Low-voltage coil former for a ferrite transformer, 4,000 a year.

It slips over a round core leg, 17 mm in diameter and 50 mm long between the yokes, before the upper yoke is bonded on. It carries 27 turns of litz wire: 4 A and 155 V at 40 kHz. The coil must be 22 mm long and stay within 2 mm of the leg's middle, because its position sets the transformer's leakage.

The coil is about 3.5 mm deep and gets 0.3 mm of tape on top. Its two wire ends leave upward along one side. A plastic cup around the neighbouring leg comes to 17.5 mm from this leg's axis.

The core is earthed and its edges are hard, so the wire must not touch it. Coil and former are varnished together and run warm.

The coil needs an insulating sleeve that also fixes its height on the leg, so the former runs almost the full window: 48 mm of the 50, which leaves room to close the core. It is moulded in flame-retardant PBT with 30% glass, which stays stiff when warm.

Outside diameter is 21 mm. The bore tapers by 0.5° a side so that the core pin pulls out; its radius falls from 9.2 to about 8.8 mm, still clear of the 8.5 mm leg. The wall is at least 1.3 mm thick between wire and ferrite.

Two cheeks hold the winding to 22 mm, centred on the tube and so within 1 mm of the leg's middle. At 31 mm in diameter they stand 1.2 mm above the taped coil and leave 2 mm to the neighbouring cup.

Both cheeks have a slot on the same side, 6 mm wide at the rim, for the wire ends. The cheeks thin toward the rim, and the slots widen, to release from the mould.

CAD program (build123d, mm):

```python
"""Primary tube."""

from build123d import *

DRAFT = 0.5
CUP_BORE = 9.2
WEB = 1.5
WEB_TIP = 1.2
TUBE_D, TUBE_H, CHEEK_D, LEAD_SLOT = 21, 48, 31, 6
PRIMARY_H = 22
PRIMARY_Z = (TUBE_H - PRIMARY_H) / 2
UP = (Align.CENTER, Align.CENTER, Align.MIN)


def webs(root, rim, heights, gap):
    """A former's walls, with a gap toward -y where the wire crosses."""
    with BuildPart() as walls:
        with BuildSketch(Plane.XZ):
            with Locations([(0, z) for z in heights]):
                Polygon((root - 1, -WEB / 2), (rim, -WEB_TIP / 2), (rim, WEB_TIP / 2), (root - 1, WEB / 2), align=None)
        revolve()
        with BuildSketch():
            with Locations((0, -root - 0.4)):
                Trapezoid(gap, rim - root, 85, align=(Align.CENTER, Align.MAX))
        extrude(amount=max(heights) + WEB, mode=Mode.SUBTRACT)
    return walls.part


def former(root, bore, height, walls):
    with BuildPart() as tube:
        Cylinder(root, height, align=UP)
        add(walls)
        with BuildSketch():
            Circle(bore)
        extrude(amount=height, taper=DRAFT, mode=Mode.SUBTRACT)
    return tube.part


cheeks = webs(TUBE_D / 2, CHEEK_D / 2, (PRIMARY_Z - WEB / 2, PRIMARY_Z + PRIMARY_H + WEB / 2), LEAD_SLOT)

result = former(TUBE_D / 2, CUP_BORE, TUBE_H, cheeks)
```
